A robot sweeper's litter bin slides out rearward and is then opened by hand. Its lid must come off with one hand, and keep dust in while a blower holds the bin slightly below ambient pressure.

Datum: the plane of the tub's open edge, at the inside of its front wall.

- The edge is 411 wide at the front, narrows by 1° on each flank, and is 281 long. It falls by 1° toward the back, while the rails on which the bin slides out rise by 1°. The flanks are 3 thick. A ledge 8 deep runs along the front, and a brim 30 deep along the back.
- With the bin home, screw ends under the frame leave 13 above the edge at the front. At the back, a fixed cover's lower edge lies 20 above it, from 278 to 281; its screw holes let it be set 0.8 up or down. It should stop lid and bin from jumping on bumps.
- The bin is carried and tipped by one person, so the lid should be light.
- 3,000 a year, in dusty halls at 5 to 35 °C.

Suction pulls the lid down, so it needs no hinge, catch or seal: it just lies on the tub's edge. I mould it in polypropylene, 3 thick and 0.4 inside the tub's outline.

Under it a tongue, 10 deep, runs all round inside flanks, ledge and brim with 0.4 of play. It centres the lid and makes the air turn a corner. Six ribs, 1.8 thick, stiffen the plate against the suction without much weight.

A knob would stand in the little room above. Instead there are two wells, 100 × 30 and 22 deep, with a bar of 26 between them. Fingers go into one, the thumb into the other, and one hand lifts the lid.

At the back a hollow hump, 80 wide, rises to 19 above the tub's edge. With the bin home it lies about 1 under the fixed cover's edge, so lid and bin can't jump. On the way out the rails lift the hump to about 0.3 under that edge, so the cover's height must be set with the bin sliding through. After 19 of pull, the hump is clear of the cover.

The model, in CadQuery:

```python
"""Bin lid."""

import math
import cadquery as cq

WALL = 3
TAIL_Y = 412
BIN_Y = 128
BIN_X = 205.5
BIN_DRAFT = 1  # the rails rise at the same angle
BIN_BRIM = 30  # along the top of the tub's back
LID_PLAY, LID_LEDGE, LID_RIB, LID_RIB_X = 0.4, 8, (1.8, 10), (-150, -90, -30, 30, 90, 150)
LID_WELL, LID_WELL_PITCH = (100, 30, 22), 56  # fingers and thumb pinch the bar between two wells
LID_HUMP = (80, 18, 16)  # the rear cover holds lid and bin down by it
SIDES = (1, -1)  # left, right


def tan(degrees):
    return math.tan(math.radians(degrees))


def level(z):
    return cq.Workplane("XY").workplane(offset=z)


def both_sides(half):
    """A whole outline from its +x half."""
    return [*half, *[(-x, y) for x, y in reversed(half)]]


def panes(plane, centres, length, width, radius):
    """Rounded rectangles."""
    return plane.pushPoints(centres).rect(length - 2 * radius, width - 2 * radius).offset2D(radius)


BIN_END = TAIL_Y
BIN_L = BIN_END - BIN_Y - WALL
LID_WELLS = [(0, BIN_L / 2 + s * LID_WELL_PITCH / 2) for s in SIDES]


def lid_outline(inset, front, back):
    """The tub's open edge, drawn in at the flanks, the front and the back."""
    half = lambda y: BIN_X - y * tan(BIN_DRAFT) - inset
    points = both_sides([(half(front), front), (half(BIN_L - back), BIN_L - back)])
    sketch = (
        cq.Sketch()
        .polygon([*points, points[0]])
        .vertices("<Y")
        .fillet(1.5)
        .reset()
        .vertices(">Y")
        .fillet(8 - inset)
        .reset()
    )
    return cq.Workplane("XY").placeSketch(sketch)


def lid_wells(depth):
    length, width, height = LID_WELL
    return panes(
        level(WALL - depth), LID_WELLS, length + 2 * depth, width + 2 * depth, 10 + depth
    ).extrude(-height, taper=3)


def lid_hump(depth):
    length, width, height = LID_HUMP
    return panes(
        level(WALL - depth), [(0, BIN_L - 0.6 - width / 2)], length - 2 * depth, width - 2 * depth, 6 - depth
    ).extrude(height, taper=2)


rib, deep = LID_RIB
inset, front, back = (size + LID_PLAY for size in (WALL, LID_LEDGE, BIN_BRIM))

# a tongue runs all round inside the tub
tongue = lid_outline(inset, front, back).extrude(-deep, taper=3)
tongue = tongue.cut(lid_outline(inset + rib, front + rib, back + rib).extrude(-deep, taper=-0.6))

ribs = panes(
    level(0), [(x, (BIN_L - back + front) / 2) for x in LID_RIB_X], rib, BIN_L - back - front - rib, 0.4
).extrude(1 - deep, taper=1)

result = (
    tongue.union(ribs)
    .union(lid_outline(LID_PLAY, LID_PLAY, LID_PLAY).extrude(WALL))
    .union(lid_wells(WALL))
    .union(lid_hump(0))
    .cut(lid_wells(0))
    .cut(lid_hump(WALL))
)
```
